- Holds one tripod foot on a hard floor and ties it to a spreader arm.
- Datum: the foot's pivot, 29 mm above the floor.
- Foot: an arch of 9.15 mm radius, 12 mm wide, rocks on the tray. Beside it are 14 mm thick horns, whose steel points come down to 22.4 mm below the datum on a standing tripod. Folding the legs turns the foot by up to 77° and swings the points down to 25.5 mm.
- Arm: a fork with a 32.5 mm gap and a 5 mm pin, 48 mm inward and 16 mm below the datum. The fork ends 7 mm past the pin.
- A 9 mm pin through the datum carries a hold-down strap, whose eyes, 11.5 mm in radius, start 18 mm either side of the middle.
- Underneath: a 3 mm rubber sole, from 30 mm inward to 37 mm outward, with two 8 mm plugs, 20.5 mm inward and 27.5 mm outward, and a 14 mm square drain hole midway between them.
- Load: 150 N down with up to 400 N outward; at 150 N down and 340 N outward it must still lie flat.
- Must drain. 6,000 a year.

Leg and arm pull 16 mm apart in height, which tips the tray outward. With 340 N against 150 N the floor load lands 16 × 340 / 150 = 36 mm out, so the tray reaches 38 mm and its sole, which bears on the floor, 37 mm: under 1 mm to spare.

It is injection moulded in PA6-GF30. The saddle is a 9 mm radius bar across a 19 mm channel, bored for the strap's pin, which braces it. 430 N on 18 x 12 mm is 2 MPa. The channel leaves 2.5 mm on each side of the horns, and its floor lies 23.5 mm below the datum, about 1 mm under the points of a standing tripod.

The cheeks are 35 mm across, which clears the strap's eyes. A tongue 31.9 mm wide turns in the arm's fork.

The floor is open under the saddle. A mould core passes there to form the saddle's underside, and water runs out the same way. As the legs fold, the points swing through it too. They clear the sole by about 0.7 mm, but the floor's edge at the opening's outer end by only 0.1 mm, which is less than the moulding may vary: the opening must reach 1 mm further out, which leaves about 0.5 mm. Pockets from below keep most walls near 3 mm; the roof over the inner ends of the side pockets and the cheeks' tops over the pin stay about 5.5 mm thick.

The part in FreeCAD (millimetres):

```python
"""Tray. x outward from the saddle, z up from the floor: the brief's datum is at z = 29."""

import FreeCAD as App
import Part
from FreeCAD import Vector
from math import cos, radians, sin, tan

DRAFT = 0.5
WALL = 3
RIB = 2.4
PLAY = 0.3
TIGHT = 0.08
HINGE_R = 62
SPLAY, HINGE_OUT = 42.5, 6
INNER_OUT = 8.5
LEG_L = 468
SADDLE_R = 9
PIN_Z, PIN_D, SADDLE_Z = 13, 5, 29
SOLE = (-30, 37)
SOLE_T = 3
PLUG_D = 8
PLUG_PITCH = 48
FLOOR_T = 2.5
ARM_W = 42
TRAY_PIN = 332
FORK_R = 7
FORK_GAP = 32.5
TRAY_W, TRAY_IN, TRAY_OUT, TRAY_TOP, TRAY_LOW_TOP, CHEEKS_W, CHANNEL_W = 48, 24, 38, 19.5, 17, 35, 19
STRAP_PIN_D = 9
PIVOT_HOLE = PIN_D + PLAY
PLUGS = [(sum(SOLE) / 2 + s * PLUG_PITCH / 2, 0) for s in (1, -1)]
SIN, COS = sin(radians(SPLAY)), cos(radians(SPLAY))
SADDLE_X = HINGE_R + LEG_L * SIN + (INNER_OUT - HINGE_OUT) * COS


def span(x0, x1, width, radius=0):
    """A rectangle from x0 to x1."""
    return x0, x1, width, radius


def block(x0, x1, width, height, dx, dy):
    """A block on z = 0 whose sides lean in by dx and dy at the top."""
    y = width / 2
    wedge = Part.makeWedge(x0, 0, -y, -y + dy, x0 + dx, x1, height, y, y - dy, x1 - dx)
    return wedge.rotated(Vector(0, 0, 0), Vector(1, 0, 0), 90)


def drafted(plan, height):
    """The plan extruded up from z = 0, with draft; rounded corners become cones."""
    x0, x1, width, radius = plan
    inset = height * tan(radians(DRAFT))
    if not radius:
        return block(x0, x1, width, height, inset, inset)
    left, right, side = x0 + radius, x1 - radius, width / 2 - radius
    parts = [block(x0, x1, 2 * side, height, inset, 0)]
    for x, y, angle in ((right, side, 0), (left, side, 90), (left, -side, 180), (right, -side, 270)):
        corner = Part.makeCone(radius, radius - inset, height, Vector(0, 0, 0), Vector(0, 0, 1), 90)
        corner = corner.rotated(Vector(0, 0, 0), Vector(0, 0, 1), angle)
        parts.append(corner.translated(Vector(x, y, 0)))
    return block(left, right, width, height, 0, inset).multiFuse(parts).removeSplitter()


def draw(start, end, *plans, pitch=0):
    """Extrudes the plans from start to end, with draft: they narrow on the way.
    With a pitch, each is drawn twice, that far apart in y."""
    solids = []
    for plan in plans:
        solid = drafted(plan, abs(end - start))
        if end < start:
            solid = solid.rotated(Vector(0, 0, 0), Vector(1, 0, 0), 180)
        for y in (-pitch / 2, pitch / 2) if pitch else (0,):
            solids.append(solid.translated(Vector(0, y, start)))
    if len(solids) == 1:
        return solids[0]
    return solids[0].multiFuse(solids[1:]).removeSplitter()


def profile(*points):
    """A prism right across the tray, from its outline in x and z."""
    outline = [Vector(x, -TRAY_W, z) for x, z in points]
    return Part.Face(Part.makePolygon(outline + outline[:1])).extrude(Vector(0, 2 * TRAY_W, 0))


def rod(x, z, d, length):
    """A cylinder along y."""
    return Part.makeCylinder(d / 2, length, Vector(x, -length / 2, z), Vector(0, 1, 0))


def under_saddle():
    """The opening through which the saddle's underside is formed."""
    sections = []
    for z, length, width in (
        (SOLE_T, 2 * SADDLE_R + 3, CHANNEL_W + 1.6),
        (SADDLE_Z, 2 * SADDLE_R, CHANNEL_W + 1),
    ):
        x, y = length / 2, width / 2
        corners = [Vector(-x, -y, z), Vector(x, -y, z), Vector(x, y, z), Vector(-x, y, z)]
        sections.append(Part.makePolygon(corners + corners[:1]))
    return Part.makeLoft(sections, True)


pin, knuckle = TRAY_PIN - SADDLE_X, TRAY_TOP - PIN_Z
tray = draw(
    SOLE_T,
    TRAY_TOP,
    span(-TRAY_IN, TRAY_OUT, TRAY_W, 1.5),
    span(pin + FORK_R + PLAY, 0, ARM_W),
    span(pin - knuckle, 0, FORK_GAP - 2 * PLAY),
)
top_edges = [e for e in tray.Edges if e.CenterOfMass.z > TRAY_TOP - 0.01]
tray = tray.makeFillet(knuckle, [min(top_edges, key=lambda e: e.CenterOfMass.x)])

# lower under the strap's eyes
tray = tray.cut(
    profile((-14, TRAY_TOP), (-7, TRAY_LOW_TOP), (TRAY_OUT, TRAY_LOW_TOP), (TRAY_OUT, TRAY_TOP))
)

# cheeks
cheeks = profile((-11, TRAY_LOW_TOP - 1), (TRAY_OUT - 4, TRAY_LOW_TOP - 1), (-9.7, SADDLE_Z + 19))
cheeks = cheeks.makeFillet(10, [max(cheeks.Edges, key=lambda e: e.CenterOfMass.z)])
cheeks = cheeks.common(draw(TRAY_LOW_TOP - 1, 2 * SADDLE_Z, span(-TRAY_OUT, TRAY_OUT, CHEEKS_W)))
tray = tray.fuse(cheeks).removeSplitter()

# channel for the spikes
tray = tray.cut(
    draw(
        SADDLE_Z + SADDLE_R + 4,
        SOLE_T + FLOOR_T,
        span(-TRAY_IN - 7, TRAY_OUT - 4, CHANNEL_W + 0.4, 2),
    )
)

# for the sole's plugs
for x, y in PLUGS:
    tray = tray.cut(Part.makeCylinder(PLUG_D / 2, FLOOR_T, Vector(x, y, SOLE_T)))

tray = tray.cut(under_saddle())
tray = tray.fuse(rod(0, SADDLE_Z, 2 * SADDLE_R, CHANNEL_W + 2)).removeSplitter()

# pockets from below
tray = tray.cut(
    draw(
        SOLE_T,
        TRAY_LOW_TOP - WALL,
        span(WALL - TRAY_IN, 8, 8.5, 1.5),
        span(8 + RIB, TRAY_OUT - WALL, 8.5, 1.5),
        pitch=(CHANNEL_W + TRAY_W) / 2,
    )
)
arm_top = TRAY_TOP - WALL
arm_pockets = draw(SOLE_T, arm_top, span(pin - 3.5, pin + 9.5, 13.5 - RIB, 1.5), pitch=13.5).multiFuse(
    [
        draw(SOLE_T, arm_top, span(pin, -TRAY_IN - 7 - WALL, 11 - RIB, 1.5), pitch=11),
        draw(SOLE_T, arm_top, span(pin + 11, 0.5 - TRAY_IN, 6, 1.5), pitch=(CHANNEL_W + ARM_W) / 2),
    ]
).removeSplitter()
tray = tray.cut(arm_pockets)

# and on up into the cheeks
cheek_pockets = draw(
    TRAY_LOW_TOP - WALL,
    SADDLE_Z + 2,
    span(-7.5, 7.5, RIB, 1),
    span(11, TRAY_OUT - 9, RIB, 1),
    pitch=(CHANNEL_W + CHEEKS_W) / 2 + 1,
).common(profile((-8, 0), (TRAY_OUT + 13, 0), (-8, SADDLE_Z + 14)))
tray = tray.cut(cheek_pockets)

for x, z, d in ((0, SADDLE_Z, STRAP_PIN_D - TIGHT), (pin, PIN_Z, PIVOT_HOLE)):
    tray = tray.cut(rod(x, z, d, TRAY_W))

result = tray.removeSplitter()
Part.show(result)
```
